Design the outboard half of the skin of a glider's starboard tip fin. Datum: rear corner of the fin's tip, x aft along the tip, y up, in the fin's middle plane.

- Outer surface: tip chord 700 mm; leading edge 13 degrees and trailing edge 39 degrees from the tip line. Half thickness is 19 mm at the tip and grows by 0.038 mm per mm downwards. The nose is half an ellipse, 70 mm long.
- It meets the inboard skin on the middle plane, and a flat base plate 4 mm thick along the trailing edge.
- At the root it meets the hull, from about (-1868, -270) to (-532, -426). Adhesive seals that joint.
- A foam core backs the rear part; the long front part is hollow.

Air load is about 1 kPa. -15 to 40 °C, sun and sea water. The shop cannot laminate, and its router takes 2.0 x 1.5 m. Two are needed each year.

This is a shallow half shell, open on the middle plane, so it lifts off a plug without undercuts. Vacuum forming needs only that one plug, which suits two skins a year. ASA stands sun and sea water, and takes paint and adhesive.

The wall is 3 mm. The core backs it over the broad rear part. In the hollow front part the fin is narrow and the curved nose stiffens it against 1 kPa.

The piece is about 1.87 m long and fits the router, which trims root and trailing edge after forming. The root follows the hull with a gap of 0.8 mm for the sealing adhesive, except over its front 320 mm. There the skin stands outboard of the hull's side and ends at the hull's widest line. Alone it would leave an open slot up to 18 mm wide between them, too wide for the adhesive. The slot would let the sea into the hollow fin, and past the spar into the hull. So a flat strip of 3 mm ASA, about 300 mm long and up to 17 mm wide, closes it. The router cuts the strip, which is glued into the skin after forming, 2 mm inside the edge; the program draws both as one piece. The strip ends 0.8 mm from the hull, and the sealing adhesive fills that gap and the 5 mm corner ahead of the strip, at the leading edge. There the strip reaches 3 mm past the middle plane, below the edge of the inboard skin. The trailing edge ends 0.19 mm short of the base plate, and the nose stops 0.095 mm short of the middle plane, half of the glue line that it shares with the inboard skin.

CAD program (FreeCAD, mm):

```python
"""Starboard fin outer skin."""

import math
import FreeCAD as App
import Part
from FreeCAD import Vector

LENGTH, SPAN, HEIGHT = 3100, 1900, 850
NOSE_JOINT, MID_JOINT = 300, 1700
BUTT = 0.19
NOSE_Z, NOSE_DOME = 245, 170
SEAM_Z, SEAM_RISE = 180, 0.13  # upper and lower shells meet here; the seam climbs aft of the mid joint
BASE_SWEEP = 37
BASE_T = 4
HULL = [  # y, half width, belly, width of the chine, lean of the side, top, width of the shoulder, crown
    (0, 134, 110, 120, 2, 368, 118, 18),
    (150, 163, 83, 140, 2, 390, 140, 22),
    (300, 200, 64, 150, 2, 422, 166, 32),
    (500, 252, 50, 158, 2, 460, 210, 46),
    (620, 286, 44, 161, 2, 479, 238, 52),
    (900, 365, 30, 165, 2, 510, 300, 60),
    (1300, 482, 10, 168, 2, 520, 380, 70),
    (1400, 511, 5, 169, 2, 518, 386, 73),
    (1500, 540, 1, 170, 2, 513, 385, 76),
    (1700, 593, 0, 169, 4, 501, 360, 84),
    (1850, 623, 6, 160, 9, 489, 300, 88),
    (2000, 652, 35, 146, 10, 473, 225, 78),
    (2150, 681, 85, 126, 10, 453, 160, 46),
    (2380, 726, 165, 96, 10, 416, 104, 0),
    (2660, 780, 262, 54, 10, 362, 62, 0),
    (2800, 807, 282, 48, 10, 335, 36, 0)]
FIN_WALL = 3
FIN_LEAN = 15
FIN_TAPER = 0.038
FIN_ROOT_GAP = 0.8  # a fillet of adhesive fills it and seals the hull round each spar; it is not drawn
FIN = {  # half thickness and chord at the tip, length of the nose, angle from the tip to the trailing and the leading edge, spar, root bolts
    "tip": dict(half=19, chord=700, nose=70, rear=39, front=13, spar=12, bolt=10),
    "centre": dict(half=12, chord=670, nose=32, rear=43, front=16, spar=10, bolt=8)}
CENTRE_FIN_TOP, FIN_LOW = 815, -450
X = Vector(1, 0, 0)
Z = Vector(0, 0, 1)


def sin(degrees):
    return math.sin(math.radians(degrees))


def cos(degrees):
    return math.cos(math.radians(degrees))


def outline(points):
    return Part.Face(Part.makePolygon([*points, points[0]]))


def curves(runs):
    edges = []
    for run in runs:
        if len(run) > 2:
            curve = Part.BSplineCurve()
            curve.interpolate(Points=run, Parameters=[float(i) for i in range(len(run))])
        else:
            curve = Part.LineSegment(*run)
        edges.append(curve.toShape())
    return edges


def halve(test, inside, outside):
    """The value at which test turns false, between one that passes and one that fails."""
    for _ in range(24):
        middle = (inside + outside) / 2
        inside, outside = (middle, outside) if test(middle) else (inside, middle)
    return inside


UP = Vector(0, sin(BASE_SWEEP), cos(BASE_SWEEP))
AFT = Vector(0, UP.z, -UP.y)


def seam(y):
    return SEAM_Z + SEAM_RISE * max(y - MID_JOINT, 0) + (NOSE_Z - SEAM_Z) * max(1 - y / NOSE_JOINT, 0) ** 3


def row(y):
    """The hull's sizes at y, on curves through the rows that never overshoot them."""
    k = min(max(sum(r[0] <= y for r in HULL) - 1, 0), len(HULL) - 2)
    rate = lambda i: [(b - a) / (HULL[i + 1][0] - HULL[i][0]) for a, b in zip(HULL[i], HULL[i + 1])]
    slope = lambda i: [2 * p * q / (p + q) if p * q > 0 else 0 for p, q in zip(rate(max(i - 1, 0)), rate(min(i, len(HULL) - 2)))]
    h = HULL[k + 1][0] - HULL[k][0]
    t = (y - HULL[k][0]) / h
    return [(1 + 2 * t) * (1 - t) ** 2 * a + t * (1 - t) ** 2 * h * p + t * t * (3 - 2 * t) * b + t * t * (t - 1) * h * q
            for a, b, p, q in zip(HULL[k], HULL[k + 1], slope(k), slope(k + 1))][1:]


def outside(y, u, side):
    """A point on the upper (1) or lower (-1) skin: u runs from 0 on the centre line to 1 where the rounding begins and 2 at the seam."""
    w, belly, chine, lean, top, shoulder, crown = row(y)
    mid = seam(y)
    width, rise, crown, lean = (shoulder, top - mid - crown, crown, 2) if side > 0 else (chine, belly - mid, 0, lean)
    stop = math.atan2(width, abs(rise) * math.tan(math.radians(lean)))
    t = stop * max(u - 1, 0)
    x = (w - width) * min(u, 1) + width * math.sin(t) / math.sin(stop)
    z = mid + rise * (math.cos(t) - math.cos(stop)) / (1 - math.cos(stop)) + crown * (1 - (x / w) ** 2)
    dome = math.sqrt(1 - (1 - y / NOSE_DOME) ** 2) if y < NOSE_DOME else 1
    return Vector(x * dome, y, NOSE_Z + (z - NOSE_Z) * dome)


def normal(y, u, side):
    p = outside(y, u, side)
    return (outside(y, u + 1e-4, side) - p).cross(outside(y + 1e-3, u, side) - p).normalize() * side


def fin_plane(hand):
    """A fin's middle plane: origin at the rear of its tip, x aft along the tip, y up. hand: 1 port, -1 starboard, 0 centre."""
    size = FIN["tip" if hand else "centre"]
    edge = UP * cos(FIN_LEAN * hand) + X * sin(FIN_LEAN * hand)
    corner = Vector(hand * (SPAN / 2 - size["half"] * cos(FIN_LEAN)), LENGTH, HEIGHT)
    corner = corner - UP * (0 if hand else (HEIGHT - CENTRE_FIN_TOP) / UP.z)
    x_dir = edge * cos(size["rear"]) + AFT * sin(size["rear"])
    z_dir = AFT.cross(edge)
    return App.Placement(corner, App.Rotation(x_dir, z_dir.cross(x_dir), z_dir, "ZXY"))


FIN_PLANE = {"tip": fin_plane(1), "centre": fin_plane(0)}


def fin_point(kind, along, into, z=0):
    """A point of the fin, along its leading edge from the front of the tip, and square to that edge into the fin."""
    angle = FIN[kind]["front"]
    return Vector(along * cos(angle) + into * sin(angle) - FIN[kind]["chord"], along * sin(angle) - into * cos(angle), z)


def fin_half(kind, y):
    return FIN[kind]["half"] - FIN_TAPER * y


def fin_height(kind, along, into, depth=0):
    """How far the flank stands off the middle plane, depth under the skin."""
    nose = min(max(into - depth, 0) / (FIN[kind]["nose"] - depth), 1)
    return (fin_half(kind, fin_point(kind, along, into).y) - depth) * math.sqrt(1 - (1 - nose) ** 2)


def leading(kind, into, y):
    """The point at height y on the line that runs so far behind the leading edge."""
    angle = FIN[kind]["front"]
    return fin_point(kind, (y + into * cos(angle)) / sin(angle), into)


def aerofoil(kind, y, depth, start=BUTT / 2):
    """Half a section at height y, depth under the skin: the points of the elliptic nose, then the end of the flank."""
    nose, half = FIN[kind]["nose"], fin_half(kind, y)
    points = [Vector(depth, start, 0)]
    for t in (90 * (k / 10) ** 1.3 for k in range(1, 11)):
        points.append(Vector(nose * (1 - cos(t)), half * sin(t), 0) + Vector(half * cos(t), -nose * sin(t), 0).normalize() * depth)
    return [leading(kind, p.x, y) + Z * p.y for p in points] + [Vector(trailing(kind, y, -30).x, y, half - depth)]


def trailing(kind, y, inset=0):
    """The point at height y that lies inset ahead of the base plate."""
    angle = FIN[kind]["rear"]
    return Vector(y * cos(angle) / sin(angle) - (BASE_T + inset) / sin(angle), y, 0)


def clear_of_hull(point, gap):
    x, y = abs(point.x) - gap / 2, min(point.y, HULL[-1][0])
    if point.z < seam(y) + gap:
        return False
    u = halve(lambda u: outside(y, u, 1).x < x, 0, 2)
    return u > 1.999 or (point.z - outside(y, u, 1).z) * normal(y, u, 1).z > gap


def fin_root(kind, face):
    """The line on which a fin's skin meets the hull, from the leading edge to beyond the trailing edge."""
    line = []
    for into in (0, 2, 6, 12, 20, 32, 48, *range(70, 560, 20)):
        flanks = lambda along: (fin_point(kind, along, into, face * fin_height(kind, along, into, depth)) for depth in (0, FIN_WALL))
        along = halve(lambda s: all(clear_of_hull(FIN_PLANE[kind].multVec(p), FIN_ROOT_GAP) for p in flanks(s)), 600, -1200)
        line.append(fin_point(kind, along, into))
        if line[-1].x > trailing(kind, line[-1].y).x + 5:
            break
    return line


def fin_skin(kind, face):
    """The skin on the +z (1) or -z (-1) face of the port or the centre fin."""
    noses, flanks = [], []
    for y in (0, FIN_LOW):
        out, inner = ([Vector(p.x, p.y, face * p.z) for p in aerofoil(kind, y, depth)] for depth in (0, FIN_WALL))
        noses.append(Part.Wire(curves([out[:-1], (out[-2], inner[-2]), inner[:-1], (inner[0], out[0])])))
        flanks += out[-2:] if y else out[:-3:-1]
    root = fin_root(kind, face)
    lead = root[0] + Vector(-10, 30, 0)
    skin = Part.makeLoft(noses, True, True)
    skin = skin.fuse(outline(flanks).extrude(Z * (-face * FIN_WALL))).removeSplitter()
    above_root = outline([lead, *root, Vector(200, root[-1].y, 0), Vector(200, 10, 0), Vector(lead.x, 10, 0)])
    skin = skin.common(above_root.extrude(Z * (face * 60)))
    behind = outline([trailing(kind, 10, BUTT), trailing(kind, FIN_LOW - 10, BUTT), Vector(300, FIN_LOW - 10, 0), Vector(300, 10, 0)])
    return skin.cut(behind.extrude(Z * (face * 60))).removeSplitter()


def strip_outline():
    """The lower face of the strip that closes the slot between the front of the root and the hull's side; it starts within the skin's wall."""
    plane, level, wall, hull = FIN_PLANE["tip"], SEAM_Z + FIN_WALL, [], []
    for into in (2, 6, 12, 20, 32, 48, 70, 90, 110, 130):
        place = lambda along: plane.multVec(fin_point("tip", along, into, fin_height("tip", along, into, FIN_WALL / 2)))
        point = place(halve(lambda along: place(along).z > level, 600, -1200))
        wall.append(Vector(point.x, point.y, level))
        hull.append(Vector(row(point.y)[0] + FIN_ROOT_GAP, point.y, level))
    to_local = plane.inverse()
    return [to_local.multVec(point) for point in wall + hull[::-1]]


def closed_skin():
    """The outer skin of the port fin with its closing strip, which is glued in after forming."""
    angle = FIN["tip"]["front"]
    strip = outline(strip_outline()).extrude(Vector(cos(angle), sin(angle), 0) * 7)  # 7 mm along the leading edge make the strip 3 mm thick
    return fin_skin("tip", 1).fuse(strip).removeSplitter()


result = closed_skin().mirror(Vector(0, 0, 0), Z)
Part.show(result)
```
